Both sides of a welding robot's fork are open and need covering against spatter, dust and splashes. Please find one part that serves left and right, 600 a year.

Origin: the wrist axis on the fork's side face, x forward. The face is bounded by an arc of radius 47.5 round the origin and one of 45.5 round x −143, joined by straight lines. M3 threads: x −172, y ±28.5; x −72, y ±41.5; x 30, y ±30.

Under the left one, two pulleys, 26 across, stand 12.4 mm above the face at x 0 and x −139.5, with a belt between them. Under the right one, a drum 63 across stands 9.5 high round the origin, and leads rise to 12.3 near x −105. It comes off whenever the belt is tensioned.

Face and screw pattern are symmetrical about the long axis, so a cover that is symmetrical too fits either side, and one foundry pattern serves all 600.

A356 takes spatter and adds little weight near the wrist. The cover is a shallow dome, 18 mm high with 3.5 mm walls. Inside it is 14.5 deep, 2 mm more than the pulleys need, and wide enough to pass the 63 mm drum. The sides lean by 8°, so the pattern draws easily.

A rim 5 mm thick carries the six screws, each in a spot face that levels the cast surface under its head. Only the seat and these holes are machined. The seat is bedded in sealant, as screws up to 103 mm apart don't keep a dry joint tight against splashes; the sealant is renewed each time the cover comes off.

On the outside there is a low round crown over the wrist's axis and a panel sunk 1.5 mm behind it. The inside follows the panel and is still 13 mm deep there, just enough for the leads' 12.3. At the panel's two ends the wall thins to 2.2 mm for a short way, where it carries no load.

The model, in FreeCAD:

```python
"""Fork cover."""

import math
import FreeCAD as App
import Part
from FreeCAD import Vector

WRIST_X = 595
UP = Vector(0, 0, 1)
STOCK, DRAFT = 3, 1.5  # machining stock and draft of the sand castings
CLEARANCE = {3: 3.4, 4: 4.5, 5: 5.5, 6: 6.6, 8: 9, 10: 11, 12: 13.5, 14: 15.5, 16: 18}
SPOT_FACE = {3: 6.5, 4: 8, 5: 10, 6: 11, 8: 15, 10: 18, 12: 20, 14: 24, 16: 28}


def arcs(circles, z, inset=0):
    """Start, middle and end of each arc of a band laid anticlockwise round circles (x, y, r)."""
    normals = [math.atan2(b[1] - a[1], b[0] - a[0]) - math.acos((a[2] - b[2]) / math.dist(a[:2], b[:2])) for a, b in zip(circles, circles[1:] + circles[:1])]
    found = []
    for (x, y, r), start, end in zip(circles, normals[-1:] + normals[:-1], normals):
        turn = (end - start) % math.tau
        found.append([Vector(x + (r - inset) * math.cos(start + turn * k), y + (r - inset) * math.sin(start + turn * k), z) for k in (0, 0.5, 1)])
    return found


def outline(circles, z, inset=0):
    found = arcs(circles, z, inset)
    edges = []
    for arc, following in zip(found, found[1:] + found[:1]):
        edges.append(Part.Arc(*arc).toShape())
        edges.append(Part.LineSegment(arc[2], following[0]).toShape())
    return Part.Wire(edges)


def clearance(part, heads, d, grip, sunk):
    """Clearance holes, with a spot face that clears so high over the heads' seat."""
    r, wide = CLEARANCE[d] / 2, SPOT_FACE[d] / 2
    for p in heads:
        part = part.cut(Part.makeCylinder(r, grip + 0.5 + sunk, p - UP * (grip + 0.5)))
        part = part.cut(Part.makeCylinder(wide, sunk, p))
    return part


def lean(height, angle=DRAFT):
    return height * math.tan(math.radians(angle))


def tapered(circles, z, height, taper, inset=0):
    """A band that narrows from z over the height, which is negative downwards."""
    end = outline(circles, z + height, inset + lean(abs(height), taper))
    return Part.makeLoft([outline(circles, z, inset), end], True, True)


def edges_at(part, z):
    """The edges that lie in the plane at that height."""
    return [e for e in part.Edges if all(abs(v.Z - z) < 1e-3 for v in e.Vertexes)]


FORK_Y = 58
FORK_SIDE = [(452, 0, 47), (WRIST_X, 0, 49)]
COVER_SIDE = [(x - WRIST_X, z, r - lean(FORK_Y)) for x, z, r in FORK_SIDE]
COVER_T, COVER_H, COVER_INSET, COVER_WALL = 5, 18, 10, 3.5
CROWN_D, CROWN_H, PANEL_XS, PANEL_W, PANEL_DEEP = 46, 2, (-122, -30), 30, 1.5  # a round crown over the wrist's axis, and a sunk panel behind it
COVER_BOLTS = [Vector(x, k * y, COVER_T - 1) for x, y in ((-172, 28.5), (-72, 41.5), (30, 30)) for k in (1, -1)]
BOLT_D = 3


def fork_cover_body(wall):
    top = COVER_H - wall
    dome = tapered(COVER_SIDE, -STOCK, top + STOCK, 8, COVER_INSET + wall - 1)
    dome = dome.makeFillet(10 - wall, edges_at(dome, top))
    if not wall:
        crown = Part.makeCone((CROWN_D + 3) / 2, (CROWN_D - 3) / 2, CROWN_H + 1, Vector(0, 0, COVER_H - 1))
        dome = dome.fuse(crown).removeSplitter()
    r = (PANEL_W + wall) / 2
    panel = [(PANEL_XS[0] + r, 0, r), (PANEL_XS[1] - r, 0, r)]
    return dome.cut(tapered(panel, top, -PANEL_DEEP, 30))


def fork_cover_outside():
    cover = tapered(COVER_SIDE, -STOCK, COVER_T + STOCK, 3)
    cover = cover.makeFillet(1.5, edges_at(cover, COVER_T))
    cover = cover.fuse(fork_cover_body(0)).removeSplitter()
    # the foot of the dome, inside the rounded rim
    foot = [e for e in edges_at(cover, COVER_T) if all(abs(v.Y) < 40 for v in e.Vertexes)]
    return cover.makeFillet(2, foot)


cover = fork_cover_outside().cut(fork_cover_body(COVER_WALL))
cover = cover.common(Part.makeBox(400, 200, 50, Vector(-250, -100, 0)))
cover = clearance(cover, COVER_BOLTS, BOLT_D, COVER_T - 1, STOCK)

result = cover
Part.show(result)
```
